- Keeps a wheel on its hollow axle stub; the wheel turns, this part doesn't.
- Datum: axle axis, z outboard.
- Stub: ends at z = 27.3, 17 mm across outside. Its bore is 13 mm at the mouth and tapers 0.55° a side inward. A slot in the end face is 3.4 mm wide and 2.5 mm deep.
- Inside the stub, a screw boss ends at z = -1.5, for a 3.5 x 13 mm screw with a 6.6 mm head.
- Wheel hub: ends at z = 27, with a 21.4 mm bore there for a fixed bush, which sits on the stub and also ends at z = 27. The front hubs are 25.8 mm across outside; the rear ones end flush in a wider web.
- A wheel cover closes the space at z = 35.
- Load: 65 N outward, if someone lifts the drained robot by one wheel.
- Sand and chlorinated water. Four per robot, 160,000 a year.

The screw boss lies almost 29 mm below the stub's end, too deep for a flat washer and a 13 mm screw. So the disc is a cup: it reaches down the bore to the boss, and the screw head sits on its 2.2 mm floor. The cup's wall is about 2 mm all the way, which suits moulding, and tapers with the stub.

The rim is 26 mm across, so it covers the front hub's end face, and as wide a ring of the rear one's, and carries the 65 N there. It seats on the stub at z = 27.3, not on the hub, which leaves the hub 0.3 mm of room however tight the screw is.

A turning wheel rubs on the rim and could loosen the screw. A 3 mm key under the rim drops into the stub's slot and stops that. Acetal keeps its size in water, and rubs only lightly here.

The part in OpenSCAD (millimetres):

```openscad
// Retaining disc.

$fn = 96;

STUB_END = 27.3;
STUB_BOSS = -1.5;
HUB_D = 26;
CLEAR = 3.9;
eps = 0.01;

module block(x0, x1, y0, y1, z0, z1) {
    translate([x0, y0, z0])
        cube([x1 - x0, y1 - y0, z1 - z0]);
}

hole = CLEAR / 2;
outside = [
    [hole, STUB_BOSS],
    [5.6, STUB_BOSS],
    [6.05, STUB_BOSS + 0.5],
    [6.35, STUB_END],
    [HUB_D / 2, STUB_END]
];
inside = [
    [HUB_D / 2, STUB_END + 2.2],
    [4.4, STUB_END + 2.2],
    [4.1, STUB_BOSS + 2.2],
    [hole, STUB_BOSS + 2.2]
];

union() {
    rotate_extrude()
        polygon(concat(outside, inside));
    block(-1.5, 1.5, 5.5, 8.2, STUB_END - 2.2, STUB_END + eps);
}
```
